- Carries the motor electronics and air supply of a 12 V mobile robot. One needed a year.
- Datum: frame centre, x forward, y left.
- Rests on two 25.4 mm wide tubes centred at x -250 and -400. Each has M5 inserts at y -150 and 222, and 9.5 mm bolt heads standing up at y ±116.
- Below, between the tubes: ten speed controllers, each with M4 screws 29 mm either side of its centre in y. Centres: x -294 and -356 at y ±36 and ±108; x -325 at y ±210.
- On top: terminal strip, M4 at (-420, -110) and (-420, 90); air regulator, M4 at (-420, 158) and (-420, 198); tank clips, M5 at (-370, -205) and (-280, -205).
- Cable bush for a 27 mm hole at (-325, -158).
- Walls at y ±254 and x -437.
- Load 1.7 kg, with 10 g knocks, near live terminals.

Live terminals sit on both faces, so the tray should insulate. Polycarbonate does, and it bends in a knock where acrylic would crack. For a single piece, milling and drilling from 3 mm sheet needs no tooling.

At 10 g the load is 170 N. Taken in the middle of the 125 mm gap between the tubes, it bends the sheet to about 8 MPa across the weakest row of holes, far below the material's yield of around 60 MPa.

The outline is 232 x 500 mm with 8 mm corners. It leaves 4 mm to each side wall and 5 mm to the end wall, so the tray drops in with its units already mounted. Four 5.5 mm holes take the screws into the tubes. Four 12 mm holes clear the bolt heads, so the sheet lies flat on the tubes. The units get 4.5 mm holes, the tank clips 5.5 mm, and one 27 mm hole lets cables through.

The model, in CadQuery:

```python
"""Rear tray."""

import cadquery as cq

CLEAR = {3: 3.4, 4: 4.5, 5: 5.5, 6: 6.6}
BIG_GROMMET_HOLE = 27
TUBE_BOLT_Y = 116
TRAY_T = 3
TRAY_X0 = 200
TRAY_X1 = 432
TRAY_HALF = 250
TRAY_TUBE_XS = (250, 400)
TRAY_BOLT_YS = {1: (-222, 222), -1: (-150, 222)}  # y of the screws into both tubes, where a key reaches them: -1 for this tray, 1 for one at the frame's front
# Units: at, size, screws
STRIP = ((-399, -10), (28, 240, 36), [(-21, -100), (-21, 100)])
REGULATOR = ((-395, 178), (36, 64, 48), [(-25, -20), (-25, 20)])
VICTOR = (None, (56, 44, 22), [(0, -29), (0, 29)])
VICTORS = [at for x, side in ((-294, 1), (-356, -1)) for at in [*((x, y) for y in (-108, -36, 36, 108)), (-325, 210 * side)]]  # hung under the rear tray
DECK_TANK, DECK_CLIP_XS = (-208, -205), (-370, -280)
REAR_PORT = (-325, -158)  # a cable way


def screws_of(unit, at=None):
    unit_at, _, screws = unit
    x0, y0 = at or unit_at
    return [(x0 + x, y0 + y) for x, y in screws]


def on_tubes(end, ys=(-TUBE_BOLT_Y, TUBE_BOLT_Y)):
    return [(end * x, y) for x in TRAY_TUBE_XS for y in ys]


def tray(end, screws, ports=(), clips=()):
    panel = (
        cq.Workplane("XY")
        .moveTo(end * (TRAY_X0 + TRAY_X1) / 2, 0)
        .rect(TRAY_X1 - TRAY_X0, 2 * TRAY_HALF)
        .extrude(TRAY_T)
        .edges("|Z")
        .fillet(8)
        .faces(">Z")
        .workplane(origin=(0, 0, 0))
        .pushPoints(screws)
        .hole(CLEAR[4])
        .pushPoints([*on_tubes(end, TRAY_BOLT_YS[end]), *clips])
        .hole(CLEAR[5])
        .pushPoints(on_tubes(end))
        .hole(12)  # round the bolt heads that stand up from the tubes
    )
    if ports:
        panel = panel.pushPoints(ports).hole(BIG_GROMMET_HOLE)
    return panel


REAR_UNITS = {"Terminal strip": STRIP, "Air regulator": REGULATOR}

screws = [p for unit in REAR_UNITS.values() for p in screws_of(unit)] + [p for at in VICTORS for p in screws_of(VICTOR, at)]

result = tray(-1, screws, [REAR_PORT], [(x, DECK_TANK[1]) for x in DECK_CLIP_XS])
```
